A sliding rack for dough boards has a channel rail along each side. This part runs on top of the rail and forms the rack's upper edge. Measure across from the back of the rail's web, along from the front end.
- The rail is 1570 mm long and 100 mm high, folded from 4 mm sheet; its flanges are 73 mm wide.
- The rack's top is 50 mm above the rail.
- The first 53 mm across stay free for board guides and their brackets. A fixed wall stands at 88 mm, and the rack has 2 mm of side play.
- Cross bars meet its inner side, flush with the top: one 20 mm high from 0 to 30, one 40 mm high from 850 to 880.
- Rail and tube together take about 160 Nm where the rack leaves its wheels.
- Wiped daily, with no pockets for flour. 60 a year.

Height and length follow from the rail and the rack's top, which leaves the section to choose. An open angle would collect flour; a closed tube wipes clean and gives the cross bars a flat side to be welded to.

Standard rectangular tube of stainless 304, 30 x 50 x 2 mm, is sawn to 1570 mm. Its 30 mm width fits between the board guides and the wall, with 5 mm left for the rack's side play. On top of the rail it nearly doubles the stiffness of the rail alone, so 160 Nm causes only a few MPa in it.

Both ends are capped by welding. A 4 mm vent in the inner side, 60 mm from the rear end, lets the hot gas out. It is welded shut once the rack has cooled.

The model, in CadQuery:

```python
"""Side tube. z runs along its middle from the front end to the rear, 68 from the back of the rail's web and 25 above the rail; -x is the inner side."""

import cadquery as cq

VENT_D, VENT_AT = 4, 60  # lets the weld gas out of closed tubes
RAIL_L = 1570
BAR_W, BAR_WALL, BAR_R = 30, 2, 3
SIDE_TUBE_H = 50

SIDE_TUBE_VENT = (-BAR_W / 2, 0, RAIL_L - VENT_AT)


def box_tube(w, h, wall, r, size):
    outer = cq.Workplane("XY").rect(w, h).extrude(size).edges("|Z").fillet(r)
    inner = cq.Workplane("XY").rect(w - 2 * wall, h - 2 * wall).extrude(size).edges("|Z").fillet(r - wall)
    return outer.cut(inner)


vent = cq.Workplane("YZ", origin=SIDE_TUBE_VENT).circle(VENT_D / 2).extrude(BAR_WALL)
tube = box_tube(BAR_W, SIDE_TUBE_H, BAR_WALL, BAR_R, RAIL_L).cut(vent)

result = tube
```
